A plastic front cover on a pallet truck must come off for service, yet show no screws on its face. Four of these brackets hold it to the steel side frames.

- Datum: the line where the cover's bevelled inside face meets the plane of the frame's inner face. The two planes are at 45°.
- The cover is 4 mm ABS. Its bevel is flat for about 50 mm from the datum.
- The frame is 4 mm steel, countersunk from outside for an M4 x 8 screw, 45 mm from the datum. The bracket lies against its inner face, where no hand can reach a nut.
- The cover with all it carries weighs under 5 kg. It is shaken by travel over floor joints and taken off now and then.
- Indoors, dry.
- 1200 a year.

The bracket joins two flat faces at 45°, so it is one strip of sheet with one 45° bend. S235, 4 mm thick, is laser-cut, bent and zinc plated.

One leg runs 38 mm along the bevel and is glued there, so nothing shows outside. It is 30 mm wide, which gives about 1000 mm² of bond. A quarter of 5 kg is 12 N, or 0.012 MPa, which leaves a wide margin for shaking and for pulls by hand.

The other leg lies flat on the frame's inside. Nobody can hold a nut there, so the leg itself is tapped M4, 45 mm from the bend and 9 mm from its end. The 4 mm sheet gives more than five turns of thread, and the 8 mm screw fills it exactly after passing the frame.

The model, in build123d:

```python
"""Shell hanger."""

import math
from build123d import *

THIN = 4
HANGER_T = THIN
HANGER_W = 30
HANGER_FOOT = 38
HANGER_HOLE = 45
HIGH = (Align.CENTER, Align.CENTER, Align.MAX)
CUT = Mode.SUBTRACT


def sin(degrees):
    return math.sin(math.radians(degrees))


def cos(degrees):
    return math.cos(math.radians(degrees))


def drilled(places, d, depth):
    with Locations(*places):
        Cylinder(d / 2, depth, align=HIGH, mode=CUT)


def outline(points, radii=None):
    """A polygon whose corners, by their number, are rounded."""
    with BuildSketch(mode=Mode.PRIVATE) as sketch:
        Polygon(*points, align=None)
        for k, radius in (radii or {}).items():
            fillet(sketch.vertices().sort_by_distance(points[k])[0], radius)
    face = sketch.sketch.face()
    return face if face.normal_at().Z > 0 else -face


def strip(points, thickness, radius):
    """The section of a bent strip: points are the corners of its right-hand face, radius lies inside each bend."""
    corners = [Vector(p) for p in points]
    ways = [(b - a).normalized() for a, b in zip(corners, corners[1:])]
    normals = [Vector(-w.Y, w.X) for w in ways]
    mitres = [normals[0], *((a + b) / (1 + a.dot(b)) for a, b in zip(normals, normals[1:])), normals[-1]]
    radii = {}
    for k, (a, b) in enumerate(zip(ways, ways[1:]), 1):
        left = a.cross(b).Z > 0
        radii[k], radii[2 * len(points) - 1 - k] = radius + thickness * left, radius + thickness * (not left)
    return outline([(p.X, p.Y) for p in corners + [c + m * thickness for c, m in zip(corners, mitres)][::-1]], radii)


def prism(face, plane, start, end, mode=Mode.ADD):
    """Extrudes a sketch on a plane, from one offset to another."""
    extrude(plane.offset(start) * face, amount=end - start, dir=plane.z_dir, mode=mode)


SIDE_VIEW = Plane.XZ

with BuildPart() as hanger:
    prism(strip([(HANGER_FOOT * cos(45), -HANGER_FOOT * sin(45)), (0, 0), (-HANGER_HOLE - 9, 0)], HANGER_T, 4), SIDE_VIEW, -HANGER_W / 2, HANGER_W / 2)
    drilled([Pos(-HANGER_HOLE, 0, 0)], 4, HANGER_T)

result = hanger.part
```
